This is the spine of a floor profiling robot; everything else hangs on it. Measure from the left face of the carriage, a 120 mm long guide that wraps a 40 × 40 mm section. A 4 mm cap closes the beam's end flush with that face. A base frame bolts on from below at 608, 718 and 748 mm, and a rear panel covers the stretch from 372 mm on. Handles go on top and behind. A stop button with a 16 mm barrel enters from the rear at 735 mm and reaches 32 mm deep. The box's end wall stands at 833 mm. Bending reaches about 23 N m at the carriage. It works indoors, and we need 25 a year.

Fittings arrive on all four faces, at many places. I use 40 × 40 mm profile in 6063-T6 with an 8 mm slot in each face, so slot nuts take every screw and the beam needs no thread. The shop saws it to 824 mm, which starts behind the cap and ends 5 mm short of the end wall.

The only machining is an 18 mm hole right through from the rear for the button's barrel, 731 mm from the sawn left end. It passes between the profile's four corners, which do most of the work in bending. Those four corners alone have a second moment of about 65,000 mm⁴, so 23 N m gives 23,000 × 20/65,000 = 7 MPa. Strength is no concern; the section follows from the carriage and the slots.

CAD program (CadQuery, mm):

```python
"""Fixed beam. Its origin is the middle of the sawn left end, 4 mm right of the carriage's left face; x runs right, y forward, z up.
FIXED_BEAM_X and BOX_X count from the robot's own zero, 198 mm right of that face."""

import cadquery as cq


def quartered(corners):
    """The corners, and their copies a quarter, a half and three quarters of a turn on."""
    return [(x * c - y * s, x * s + y * c, *r) for c, s in ((1, 0), (0, 1), (-1, 0), (0, -1)) for x, y, *r in corners]


BEAM = 40
HALF = BEAM / 2
SLOT, SLOT_LIP, SLOT_DEPTH, SLOT_WIDE, SLOT_FLOOR = 8.2, 4.5, 12.3, 20, 9.4
BEAM_CORE = 6.8
DUCT, DUCT_WALL = 5.5, 3  # the ducts in the corners
DUCT_AT = HALF - DUCT_WALL - DUCT / 2
SLOT_SIDE = [(HALF, SLOT / 2, 0.5), (HALF - SLOT_LIP, SLOT / 2, 0.4), (HALF - SLOT_LIP, SLOT_WIDE / 2, 0.5), (HALF - 7, SLOT_WIDE / 2, 0.5), (HALF - SLOT_DEPTH, SLOT_FLOOR / 2, 0.5)]
BEAM_OUTLINE = quartered([(x, -y, r) for x, y, r in SLOT_SIDE] + SLOT_SIDE[::-1] + [(HALF, HALF, 3)])
FIXED_BEAM_X, FIXED_BEAM_L = -194, 824
BOX_X = 170
STOP_X = 367
BEAM_STOP_HOLE = 18  # the stop button's body


def outline(corners):
    """A sketch through corners (x, y, radius)."""
    points = [c[:2] for c in corners]
    sketch = cq.Sketch().polygon(points + points[:1])
    for x, y, radius in corners:
        sketch = sketch.reset().vertices(cq.selectors.NearestToPointSelector((x, y, 0))).fillet(radius)
    return sketch.reset()


ducts = (
    cq.Workplane("YZ")
    .rarray(2 * DUCT_AT, 2 * DUCT_AT, 2, 2)
    .rect(DUCT, DUCT)
    .extrude(FIXED_BEAM_L)
    .edges("|X")
    .fillet(1)
)
core = cq.Workplane("YZ").circle(BEAM_CORE / 2).extrude(FIXED_BEAM_L)
stop_hole = (
    cq.Workplane("XZ", origin=(BOX_X + STOP_X - FIXED_BEAM_X, 0, 0))
    .circle(BEAM_STOP_HOLE / 2)
    .extrude(HALF, both=True)
)

result = (
    cq.Workplane("YZ")
    .placeSketch(outline(BEAM_OUTLINE))
    .extrude(FIXED_BEAM_L)
    .cut(core)
    .cut(ducts)
    .cut(stop_hole)
)
```
